An angle sensor reads a steering spindle through a small magnet, and we need the holder between the two. Zero is the end face of the spindle, which is steel.

The spindle has a 20 mm end with a central hole, 6.1 mm wide and 3 mm deep. The sensor's face is at 9.5 mm, on the same axis. The magnet is a disc, 6 mm in diameter and 3 mm thick, magnetised across its diameter. It should stand 2 to 3 mm from the sensor, on centre, and at least 3 mm from any steel, which would draw its field away.

There is hardly any load; the spindle turns 16° each way. It sits under a hood, but the air is damp. Ten a year.

Steel is ruled out by the magnet, so the holder is aluminium 6061, turned from bar. For ten a year that is a few minutes' work without tooling.

A 6 mm stem, 2.5 mm long, stands in the spindle's hole and centres the cup. The hole is 3 mm deep, so the stem doesn't touch bottom and the cup's shoulder rests on the spindle's face. That face sets the height.

The body is 12 mm in diameter and 7 mm high. At the top a pocket, 6.1 mm wide and 3 mm deep, takes the magnet flush. The magnet then stands 2.5 mm from the sensor, in the middle of its range, with 4 mm of aluminium between it and the steel.

Magnet and stem are both glued, with 0.1 mm of play for the adhesive. Pocket and stem are on one axis, so the magnet turns on centre. Bare 6061 stands the damp air under the hood.

The model, in CadQuery:

```python
"""Magnet cup."""

import cadquery as cq

MAGNET_D = 6
MAGNET_H = 3
MAGNET_SEAT = 6.1
CUP_D = 12
CUP_H = 7

r, stem, seat = CUP_D / 2, MAGNET_D / 2, MAGNET_SEAT / 2

# (radius, z) points, revolved about z
profile = [
    (0, -2.5),
    (stem - 0.3, -2.5),
    (stem, -2.2),
    (stem, 0),
    (r, 0),
    (r, CUP_H - 0.3),
    (r - 0.3, CUP_H),
    (seat, CUP_H),
    (seat, CUP_H - MAGNET_H),
    (0, CUP_H - MAGNET_H),
]

result = cq.Workplane("XZ").polyline(profile).close().revolve(360, (0, 0, 0), (0, 1, 0))
```
